- Clears scale and spatter from a floor rail ahead of a gantry truck's wheel and side rollers.
- Datum: the middle of the rail's top. The rail head is 51 mm wide.
- The rollers run on the sides of the head, down to 11 mm below the top.
- The truck may float 1.75 mm sideways. Its height is fixed by steel wheels.
- It mounts on the truck's upright nose, 180 mm wide, which is flat from 23 mm above the rail top and curves back below that. The nose has two M6 threads 51 mm above the rail top and 26 mm either side of the middle.
- A cover on the same face begins 88 mm above the rail.
- At the end of the track a rubber buffer, 40 mm across and centred 25 mm above the rail, strikes here with up to 6.5 kN, the drive's short peak.
- Its edge wears and must be reset without new parts.
- 160 a year.

Scale is hard and sharp, so the edge must be harder than mild steel. I take 3 mm C45, laser-cut to shape, then hardened and blackened.

The plate is 76 mm wide and straddles the rail. Its notch is 57 mm wide, which leaves 3 mm each side, more than the 1.75 mm float. The edge stands 0.5 mm above the rail. The two legs reach 14 mm down, so they also sweep the strip on which the rollers run.

The screw holes are upright slots with 4 mm of travel. As the edge wears, the fitter loosens two screws and lowers the plate.

The nose backs only the upper half of the buffer's disc. The lower half puts about 2,800 N on the free plate, 7.6 mm below the support: 2,800 × 7.6 / (76 × 3² / 6) = 187 MPa, which hardened C45 bears easily. The top ends 67 mm above the rail, clear of the cover.

The model, in OpenSCAD:

```openscad
// Rail scraper. Heights are measured from the floor, with the rail's top at 127; x is measured from the rail's middle and y, along the rail, from the truck's middle.

$fn = 96;

SLEEPER_TOP = 20;
RAIL_H = 107;
RAIL_HEAD = 51;
RAIL_TOP = SLEEPER_TOP + RAIL_H;
TRUCK_HALF = 700;
COVER_T = 2;
NOSE_Y = TRUCK_HALF - COVER_T;
SCRAPER_T = 3;
SCRAPER_SCREWS = [[-26, 178], [26, 178]];
CLEAR = 6.6;  // M6

function both(size) = [-size, size];

// A rectangle over the spans u and v, with rounded corners.
module window(u, v, radius) {
    offset(r = radius) offset(delta = -radius)
        translate([u[0], v[0]]) square([u[1] - u[0], v[1] - v[0]]);
}

// A round-ended slot between two centres.
module slot(a, b, width) {
    hull() for (p = [a, b]) translate(p) circle(d = width);
}

module scraper() {
    translate([0, NOSE_Y + SCRAPER_T, 0]) rotate([90, 0, 0])
        linear_extrude(SCRAPER_T) difference() {
            window(both(38), [RAIL_TOP - 14, 194], 2);
            window(both(RAIL_HEAD / 2 + 3), [RAIL_TOP - 20, RAIL_TOP + 0.5], 2);
            for (s = SCRAPER_SCREWS) slot(s, s + [0, 4], CLEAR);
        }
}

scraper();
```
